This part closes the top of a plug-in lithium pack and houses its latch. Datum: the middle of the pack's tower, on the tray's rim. The tower's plan is a slot shape with 33 mm end radius and 22 mm between centres along Y; the lid covers it from Y = -4.8 outward, where it meets the lifter's cover. Two posts on the tray, 8 mm high at (±25, 14), take 2.9 mm tapping screws. A latch bolt 12 wide and 3.6 thick slides 3.5 mm along Y with its underside at 14.7 mm, pushed by a 3.6 mm spring that ends at Y = 32; a thumb slide's post, 8 x 4 mm at Y = 14, reaches it from above. A 5 mm square charge socket faces the cover at X = 12, 12.8 mm up. Two tongues on the tray, 1.8 mm thick with their middle at Y = -3.85, stand in the lid's flat side and shut it below bolt and socket: one 12 wide and 14.6 mm high, on which the bolt slides, and one 5 wide and 12.8 mm high under the socket. A pad on the cells, 14.4 mm up, must be held down. It will be dropped and rained on; 2,000 a year.

The bolt decides the height. Above its top at 18.3 mm come 0.2 mm of play and a 2.5 mm roof, so the lid is 21 mm high.

Ribs under the roof form a 12.4 mm wide channel for the bolt and a 4.2 mm one for its spring. The ribs reach down to the pad at 14.4 mm, so they also hold the cells. A slot of 8.4 x 7.5 mm in the roof passes the thumb slide's post, and its ends stop the 3.5 mm stroke.

The screws sit in 6 mm wells with a 2.5 mm floor that stands on the tray's posts, out of the thumb's way. Notches in the flat side let out the bolt and the charge socket; both open toward the rim, so the mould's core forms them without a slide.

Flame-retardant PC-ABS suits lithium cells and survives drops. The outer top edges are rounded by 3 mm.

The model, in build123d:

```python
"""Battery lid. Z is up; the brief's datum, the middle of the tower on the tray's rim, is at (0, 98, 92) here."""

from math import cos, radians, sin, tan
from build123d import *

TOWER_R = 33
WALL = 2.5
SPLIT_Z = 90
CELL_TOWER = (98, 22)
TAPPING_CLEAR = 3.2
HEAD_WELL = 6
BATTERY_Y = 93
CELL_L = 65
CELL_Z = 38.2
TRAY_T, LID_TOP, LID_SCREWS, LID_BOSS_Z = 2, 113, [(-25, 112), (25, 112)], 100
BOLT_W, BOLT_T, BOLT_Y, BOLT_TRAVEL, POST_Y = 12, 3.6, (90.5, 118), 3.5, 112
JACK_X, JACK_W, JACK_Z = 12, 5, CELL_Z + CELL_L + 1.6  # charge socket, in the face that the cover hides
BOLT_Z = LID_TOP - WALL - 0.2 - BOLT_T
GUIDE_Z = BOLT_Z - 0.3
LATCH_SPRING = (0.4, 3.6, 9, 16, 12)


def slope(angle):
    return tan(radians(angle))


def turned(*points):
    """A solid of revolution about Z, from (radius, z) corners."""
    with BuildPart() as body:
        with BuildSketch(Plane.XZ):
            Polygon(*points, align=None)
        revolve(axis=Axis.Z)
    return body.part


def post(d, z0, z1, draft=0.0):
    """A round post or hole, d across at z0, that narrows toward z1."""
    return turned((0, z0), (d / 2, z0), (d / 2 - abs(z1 - z0) * slope(draft), z1), (0, z1))


def drafted(sketch, z0, z1, draft=0.0):
    """A prism with the sketch's size at z0, that narrows toward z1."""
    with BuildPart() as body:
        extrude(sketch, amount=abs(z1 - z0), taper=draft)
    return Pos(0, 0, z0) * (body.part if z1 > z0 else body.part.mirror(Plane.XY))


def panel(w, l, r=0.0, at=(0, 0)):
    with BuildSketch() as face:
        with Locations(at):
            RectangleRounded(w, l, r) if r else Rectangle(w, l)
    return face.sketch


def stadium(straight, r, at=(0, 0), angle=90):
    with BuildSketch() as face:
        with Locations(at):
            SlotCenterToCenter(straight, 2 * r, rotation=angle)
    return face.sketch


def tower_plan(tower, r):
    return stadium(tower[1], r, (0, tower[0]))


def toward_wall(x, y, way, r):
    """The plan of a screw boss that runs out into the wall."""
    return stadium(8, r, (x + 4 * cos(radians(way)), y + 4 * sin(radians(way))), way)


def battery_side(way):
    """The joint between cover and battery lid; each leans away from it."""
    return Plane((0, BATTERY_Y + 0.15 * way, SPLIT_Z), x_dir=(1, 0, 0), z_dir=(0, cos(radians(1)), -way * sin(radians(1))))


TRAY_TOP = SPLIT_Z + TRAY_T


def lid_room(inset):
    with BuildPart() as room:
        add(drafted(tower_plan(CELL_TOWER, TOWER_R - inset), TRAY_TOP, LID_TOP - inset, 1))
        split(bisect_by=battery_side(1).offset(0.7 * inset), keep=Keep.TOP)
    return room.part


def lid_wells():
    with BuildPart() as wells:
        with Locations(*LID_SCREWS):
            add(post(HEAD_WELL, LID_TOP, LID_BOSS_Z + 2.5, 0.5))
    return wells.part


ceiling, spring_end = LID_TOP - WALL, BOLT_Y[1] + LATCH_SPRING[4]
with BuildPart() as inside:
    for x, y in LID_SCREWS:
        add(drafted(toward_wall(x, y, 0 if x > 0 else 180, 4.5), ceiling, LID_BOSS_Z, 0.5))
    add(drafted(panel(BOLT_W + 4, spring_end - 100 + 2, 0, (0, (spring_end + 102) / 2)), ceiling, GUIDE_Z, 1))
    add(drafted(panel(BOLT_W + 0.4, BOLT_Y[1] + BOLT_TRAVEL - 98, 0, (0, (BOLT_Y[1] + BOLT_TRAVEL + 98) / 2)), GUIDE_Z, ceiling, 1), mode=Mode.SUBTRACT)
    add(drafted(panel(4.2, 20, 0, (0, spring_end - 10)), GUIDE_Z, ceiling, 1), mode=Mode.SUBTRACT)
    add(lid_room(WALL / 2), mode=Mode.INTERSECT)
with BuildPart() as lid:
    add(lid_room(0))
    fillet([e for e in lid.edges().group_by(Axis.Z)[-1] if e.center().Y > BATTERY_Y + 2], 3)
    add(lid_room(WALL), mode=Mode.SUBTRACT)
    add(inside.part)
    add(lid_wells(), mode=Mode.SUBTRACT)
    add(drafted(panel(BOLT_W + 0.8, 6, 0, (0, BATTERY_Y + 1)), TRAY_TOP, ceiling, 0.6), mode=Mode.SUBTRACT)
    add(drafted(panel(JACK_W + 0.8, 6, 0, (JACK_X, BATTERY_Y + 1)), TRAY_TOP, JACK_Z + JACK_W + 0.3, 0.6), mode=Mode.SUBTRACT)
    with BuildSketch(Plane.XY.offset(LID_BOSS_Z)):
        with Locations(*LID_SCREWS):
            Circle(TAPPING_CLEAR / 2)
    extrude(amount=2.5, mode=Mode.SUBTRACT)
    add(drafted(panel(8.4, 4 + BOLT_TRAVEL, 0, (0, POST_Y + BOLT_TRAVEL / 2)), ceiling, LID_TOP), mode=Mode.SUBTRACT)

result = lid.part
```
